Three of these slide in a gripper's body and carry its exchangeable fingers. Sizes are for the shut position: radius from the gripper's axis, height from the slideway's floor.

The way is 14.5 wide and 18.5 high, closed on top by a hard plate, and ends at radius 22.2. Its neighbours lie at 120° on both sides. A hub of Ø8.4 moves up and down in the middle. It drives the jaw by a T-head, 8 wide and 2.5 thick on a 4 mm arm, which leans outward by 30° from the axis. The head's back would meet the floor at radius 6.67. It spans heights 10 to 18 when shut and 2.6 to 10.6 when open. Travel is 4.27 outward.

The finger bolts on at radius 22.7 with two M4 screws, (across, height) = (-3.2, 10.8) and (3.2, 4.1). Two Ø3 pins at (3.4, 14.5) and (-3.4, 3.5) stand 3 out of it.

The finger is pushed outward with up to 200 N at height 40. Clean and greased. 600 a year.

The finger's load tips the jaw. With 200 N at height 40 and the jaw open, its nose presses up on the plate with roughly 700 N. A soft jaw would wear there, so it is 16MnCr5, milled, case-hardened and ground on all four guiding faces.

It fills its way at 14.42 x 18.44. Length is what resists tipping, so the nose goes in as far as it can, to radius 4.6. That leaves 0.4 to the hub and about 0.8 between neighbouring jaws.

The T-slot leans at 30° and is 8.4 wide and 2.7 deep, so the head has 0.2 of play. It would run out at the sole in a feather edge, and a 2 mm chamfer takes that away. A 0.5 mm chamfer on the nose's top edge keeps it from digging into the plate.

The pin holes are 0.03 loose, so fingers come off by hand.

The part in build123d (millimetres):

```python
"""Master jaw. Slides in its way, hooked on the plunger by a sloping T-slot; x is the radius, z = 0 its sole."""

from math import cos, radians, sin
from build123d import *

DOWN = (Align.CENTER, Align.CENTER, Align.MAX)
PITCH = {2.5: 0.45, 3: 0.5, 4: 0.7, 5: 0.8, 6: 1.0}  # ISO metric coarse
EDGE = 0.5
SLIP = 0.03
BODY_D = 44.4
WAY_W = 14.5
WAY_H = 18.5
DOWEL = 3
WEDGE_ANGLE = 30
ARM_T = 4
TEE_W = 8
TEE_T = 2.5
TEE_PLAY, TEE_SIDE_PLAY = 0.2, 0.4
JAW_W, JAW_H = WAY_W - 0.08, WAY_H - 0.06  # room for the ways' anodising
JAW_NOSE, NOSE_CHAMFER = 4.6, 2  # the chamfer blunts the T-slot's lips
JAW_FACE = BODY_D / 2 + 0.5
SLOT_FOOT = 6.9  # where the back of the T-slot meets the jaw's sole
FINGER_SCREW = 4
JAW_THREAD = 6.5
JAW_DRILLED = 7.6
FINGER_HOLES = ((-3.2, 10.8), (3.2, 4.1))  # across, and above the jaw's sole
FINGER_DOWELS, FINGER_DOWEL_L = ((3.4, 14.5), (-3.4, 3.5)), 6


def drilled_hole(d, depth):
    Cylinder(d / 2, depth, align=DOWN, mode=Mode.SUBTRACT)


def tapped_hole(d, thread, drilled):
    drilled_hole(d, thread)
    drilled_hole(d - PITCH[d], drilled)


def dowel_hole(d, depth):
    """Reamed to depth, over a pilot drill that goes 1 further."""
    drilled_hole(d, depth)
    drilled_hole(round(d - 0.2, 1), depth + 1)


def wedge_plane(x, z):
    """The plane of the slope through (x, z): its x runs across the jaw, its z points to the centre line."""
    return Plane(origin=(x, 0, z), x_dir=(0, -1, 0), z_dir=(-cos(radians(WEDGE_ANGLE)), 0, sin(radians(WEDGE_ANGLE))))


with BuildPart() as jaw:
    with Locations((JAW_NOSE, 0, 0)):
        Box(JAW_FACE - JAW_NOSE, JAW_W, JAW_H, align=(Align.MIN, Align.CENTER, Align.MIN))
    chamfer(jaw.edges().filter_by(Axis.Y).group_by(Axis.Z)[0].sort_by(Axis.X)[0], NOSE_CHAMFER)
    chamfer(jaw.edges().filter_by(Axis.Y).group_by(Axis.Z)[-1].sort_by(Axis.X)[0], EDGE)
    for width, depth in ((TEE_W, TEE_T + TEE_PLAY), (ARM_T, JAW_FACE)):
        with BuildSketch(wedge_plane(SLOT_FOOT, 0)):
            Rectangle(width + TEE_SIDE_PLAY, 4 * JAW_H)
        extrude(amount=depth, mode=Mode.SUBTRACT)
    with Locations(Plane.YZ.offset(JAW_FACE)), Locations(*FINGER_HOLES):
        tapped_hole(FINGER_SCREW, JAW_THREAD, JAW_DRILLED)
    with Locations(Plane.YZ.offset(JAW_FACE)), Locations(*FINGER_DOWELS):
        dowel_hole(DOWEL + SLIP, FINGER_DOWEL_L / 2 + 0.5)

result = jaw.part
```
